Slides a drilling head along a 50 mm square column. Origin: column axis, mid-height; x forward, y across, in mm.
- Rack on the column's front: 20 wide, tooth tips at x 37.
- Sliding strips, 3 thick, line the column. Front ones have 5 × 4 pegs at y ±19, z ±25.
- 4 mm gibs back the rear and +y strips. M8 screws at x ±15, z ±38 push the +y gib.
- Feed shaft along y at x 45.7, z 47, in two 25 mm bushes out to y ±44. A 32 mm lever hub plugs on either end from y ±47.
- Rear cover at x −32.75: M6 screws at y −34.5 and 38.5, z ±59.
- Head's plate: face at x 65, 80 wide; tongue 29.9 × 69.9 × 27, centred at z −22; cross bolt at x 49, z −38, 16 mm journal at −y, M10 at +y.
- M8 lock screw from +y at z −17; 14 mm spirit level on top.
- Loads: 2 kN along z at x 208; 145 N m about z.
- Slurry. 1,200 yearly.

The body has to pass round a column that already carries its rack, so it is a channel open at the rear, closed by the cover. That also suits gravity die casting in A356: one die part draws out of the channel to the rear, and another forms the tongue's window from the front.

Feed acts 172 mm ahead of the rack's pitch line. Over strips 140 mm long this gives 2 kN × 172 / 140 = 2.5 kN at each end, so the walls have ribs level with the cover's screws, and the M6 threads are 20 mm deep.

More ribs carry the feed shaft, cross bolt and lock screw. The bushes share one bore reamed straight through, which keeps them in line. The +y side reaches y 50, so a 34 mm recess there lets the lever hub in.

The window fits the tongue with 0.1 mm of play. Two 4 mm cheeks beside the plate's foot guide it on. Running and fitting faces are milled, from five sides.

The part in FreeCAD (millimetres):

```python
"""Carriage."""

import FreeCAD as App
import Part
from FreeCAD import Vector
from math import radians, tan

X, Y, Z = Vector(1, 0, 0), Vector(0, 1, 0), Vector(0, 0, 1)
SIDES = (-1, 1)
PITCH = {3: 0.5, 4: 0.7, 5: 0.8, 6: 1, 8: 1.25, 10: 1.5, 12: 1.75, 20: 2.5}
STOCK, DRAFT, CREASE = 1.5, 1.5, 3  # castings: on machined faces; degrees; radius


def bores(kind, d, depth, way, points, through=False):
    """Holes of one size. kind: drill, ream, tap, flat (a milled counterbore) or seat (bored)."""
    return [(kind, d, depth, Vector(*p), way, through) for p in points]


COLUMN = 50
FACE = COLUMN / 2
RACK_H = 12
FEED_MODULE, FEED_TEETH, FEED_SHIFT = 1.5, 13, 0.3
RACK_LINE = RACK_H - FEED_MODULE
FEED_R = FEED_MODULE * FEED_TEETH / 2
CARRIAGE_HALF = 72
STRIP_T = 3
PEG_D = 5
PEG_L = 4
PEG_Y = 19
PEG_Z = 25
GIB_T = 4
CHANNEL, CARRIAGE_FRONT, CARRIAGE_W, CARRIAGE_SIDE, FLANGE_T = FACE + STRIP_T + 0.05, 65, 94, 41.5, 12
CARRIAGE_Y, SET_BACK, SIDE_SEAT = GIB_T / 2, CHANNEL + GIB_T + 0.7, 40  # its middle; its back and far wall; the far lock nuts' seat
FAR_SIDE = CARRIAGE_Y + CARRIAGE_W / 2 + 1
RACK_WAY, WINDOW_HALF, WINDOW, WINDOW_R = (39, 12), 15, (-57, 13), 6
PINION_AT, BUSH_D = (FACE + RACK_LINE + FEED_R + FEED_SHIFT * FEED_MODULE, 47), 25
BOLT_AT, BOSS_Y, LOCK_Z, LEVEL_D, EAR_TOP = (49, -38), 44, -17, 14, 83  # lock knob and spirit levels
BACK_SCREWS = [(CARRIAGE_Y + s * 36.5, z) for s in SIDES for z in (-59, 59)]
PEGS = [(s * PEG_Y, t * PEG_Z) for s in SIDES for t in SIDES]
LEVEL_AT = (53, 0, EAR_TOP)
SIDE_SETTERS = [(s * 15, t * 38) for s in SIDES for t in SIDES]
CARRIAGE_HOLES = [
    *bores("tap", 6, 20, X, [(-SET_BACK, *p) for p in BACK_SCREWS]),
    *bores("drill", PEG_D + 1.2, PEG_L + 1, X, [(CHANNEL, *p) for p in PEGS]),
    *bores("ream", BUSH_D, BOSS_Y + 2 + FAR_SIDE, Y, [(PINION_AT[0], -BOSS_Y - 2, PINION_AT[1])], True),
    *bores("ream", 16, BOSS_Y + 2 - WINDOW_HALF, Y, [(BOLT_AT[0], -BOSS_Y - 2, BOLT_AT[1])], True),
    *bores("tap", 10, FAR_SIDE - WINDOW_HALF, -Y, [(BOLT_AT[0], FAR_SIDE, BOLT_AT[1])], True),
    *bores("tap", 8, FAR_SIDE - SET_BACK, -Y, [(0, FAR_SIDE, LOCK_Z)], True),
    *bores("flat", 21, 3, -Y, [(x, SIDE_SEAT + 3, z) for x, z in SIDE_SETTERS]),
    *bores("tap", 8, SIDE_SEAT - SET_BACK, -Y, [(x, SIDE_SEAT, z) for x, z in SIDE_SETTERS], True),
    *bores("flat", LEVEL_D, 6, -Z, [LEVEL_AT])]
HUB_ROOM = 34, BOSS_Y + 1  # on the far side: across, floor
PLATE_HALF = 40
PLATE_TONGUE = 27
CHEEK_Y, CHEEK_TOP, CHEEK_H = PLATE_HALF + 0.2, -44, 4  # two cheeks on the carriage's face guide the plate's foot


def edges_at(shape, x):
    """The edges that have their middle at x."""
    return [e for e in shape.Edges if abs(e.CenterOfMass.x - x) < 0.01]


def drafted(y0, y1, z0, z1, x0, x1, r, edge=0):
    """A cast block that narrows from x0 to x1, with round corners and a round edge at x1."""
    lean = abs(x1 - x0) * tan(radians(DRAFT))
    low, high = (
        [Vector(x, y, z) for y, z in ((y0 + a, z0 + a), (y1 - a, z0 + a), (y1 - a, z1 - a), (y0 + a, z1 - a))]
        for x, a in ((x0, 0), (x1, lean))
    )
    if x1 > x0:  # the face at x0 looks out of the block
        low, high = low[::-1], high[::-1]
    sides = [low, high, *[[low[k - 1], low[k], high[k], high[k - 1]] for k in range(4)]]
    faces = [Part.Face(Part.makePolygon(corners + corners[:1])) for corners in sides]
    block = Part.Solid(Part.Shell(faces))
    block = block.makeFillet(r, edges_at(block, (x0 + x1) / 2))
    if edge:
        block = block.makeFillet(edge, edges_at(block, x1))
    return block


def box(x0, x1, y0, y1, z0, z1):
    return Part.makeBox(x1 - x0, y1 - y0, z1 - z0, Vector(x0, y0, z0))


def blend(part, shape):
    """Adds a shape to a casting and rounds the creases that it makes."""

    def crease(e):
        """An edge where the skins of the casting and the shape meet."""
        if e.Length <= 0.3:
            return False
        middle = Part.Vertex(e.valueAt(e.getParameterByLength(e.Length / 2)))
        return all(middle.distToShape(s)[0] < 0.002 for s in (shape, part))

    joined = part.fuse(shape).removeSplitter()
    return joined.makeFillet(CREASE, [e for e in joined.Edges if crease(e)])


def drill(part, holes):
    """Cuts holes in the part. A blind thread has three pitches of core hole under it."""
    for kind, d, depth, at, way, through in holes:
        start = at - way * 0.5
        part = part.cut(Part.makeCylinder(d / 2, depth + 1.5 * through + 0.5, start, way))
        if kind == "tap" and not through:
            part = part.cut(Part.makeCylinder((d - PITCH[d]) / 2, depth + 3 * PITCH[d] + 0.5, start, way))
    return part


def carriage_casting():
    """The raw casting as its outside, and the window that the front die forms."""
    front, rear, half, middle = CARRIAGE_FRONT + STOCK, -SET_BACK - STOCK, CARRIAGE_W / 2 + 1, Vector(0, CARRIAGE_Y, 0)

    def rib(z0, z1, to, r, y=half - 0.4):
        return drafted(-y, y, z0, z1, front - 2, to, r, 0 if to == rear else r - 1).translated(middle)

    outside = drafted(-half, half, -CARRIAGE_HALF - 0.5, CARRIAGE_HALF + 0.5, front, CARRIAGE_FRONT - FLANGE_T, 4, 2).translated(middle)
    outside = blend(outside, drafted(-CARRIAGE_SIDE, CARRIAGE_SIDE, -CARRIAGE_HALF, CARRIAGE_HALF, front - 2, rear, 3).translated(middle))
    for z in sorted({z for _, z in BACK_SCREWS}):
        outside = outside.fuse(rib(z - 11, z + 11, rear, 3)).removeSplitter()
    outside = blend(outside, rib(LOCK_Z - 11, LOCK_Z + 11, rear, 3, half - 1))
    outside = outside.fuse(rib(PINION_AT[1] - 19, PINION_AT[1] + 19, PINION_AT[0] - 19, 5, half - 0.2)).removeSplitter()
    outside = outside.fuse(rib(BOLT_AT[1] - 14, BOLT_AT[1] + 14, BOLT_AT[0] - 15, 4, half - 0.2)).removeSplitter()
    outside = blend(outside, drafted(-14, 14, CARRIAGE_HALF - 10, EAR_TOP + 0.4, front, RACK_WAY[0] + 2, 6, 2))
    for ys in ((CARRIAGE_Y - half + 0.2, 1.2 - CHEEK_Y), (CHEEK_Y - 1.2, FAR_SIDE - 0.2)):
        cheek = drafted(*ys, -CARRIAGE_HALF, CHEEK_TOP + 1.2, front, CARRIAGE_FRONT + CHEEK_H, 2.5, 1)
        outside = outside.fuse(cheek).removeSplitter()
    outside = outside.cut(drafted(1.1 - CHANNEL, SET_BACK - 1.1, -90, 90, rear, CHANNEL - 1, 2))
    outside = outside.cut(drafted(-RACK_WAY[1] - 1, RACK_WAY[1] + 1, -90, 90, CHANNEL - 2, RACK_WAY[0], 2))
    return outside, drafted(-WINDOW_HALF + 1, WINDOW_HALF - 1, WINDOW[0] + 1, WINDOW[1] - 1, front, RACK_WAY[0] - 1, WINDOW_R)


outside, room = carriage_casting()
window_floor = CARRIAGE_FRONT - PLATE_TONGUE - 1
window = box(window_floor, CARRIAGE_FRONT, -WINDOW_HALF, WINDOW_HALF, *WINDOW)
window = window.makeFillet(WINDOW_R, edges_at(window, (window_floor + CARRIAGE_FRONT) / 2))
hub_room = Part.makeCylinder(
    HUB_ROOM[0] / 2, FAR_SIDE + 1 - HUB_ROOM[1], Vector(PINION_AT[0], HUB_ROOM[1], PINION_AT[1]), Y
)
part = (
    outside.cut(room)
    .cut(window)
    .common(box(-SET_BACK, 80, -60, 60, -90, 90))
    .cut(box(CARRIAGE_FRONT, 80, -60, 60, CHEEK_TOP, 90))
    .cut(box(CARRIAGE_FRONT, 80, -CHEEK_Y, CHEEK_Y, -90, 90))
    .cut(box(-SET_BACK, CHANNEL, -CHANNEL, SET_BACK, -90, 90))
    .cut(hub_room)
    .removeSplitter()
)

result = drill(part, CARRIAGE_HOLES).removeSplitter()
Part.show(result)
```
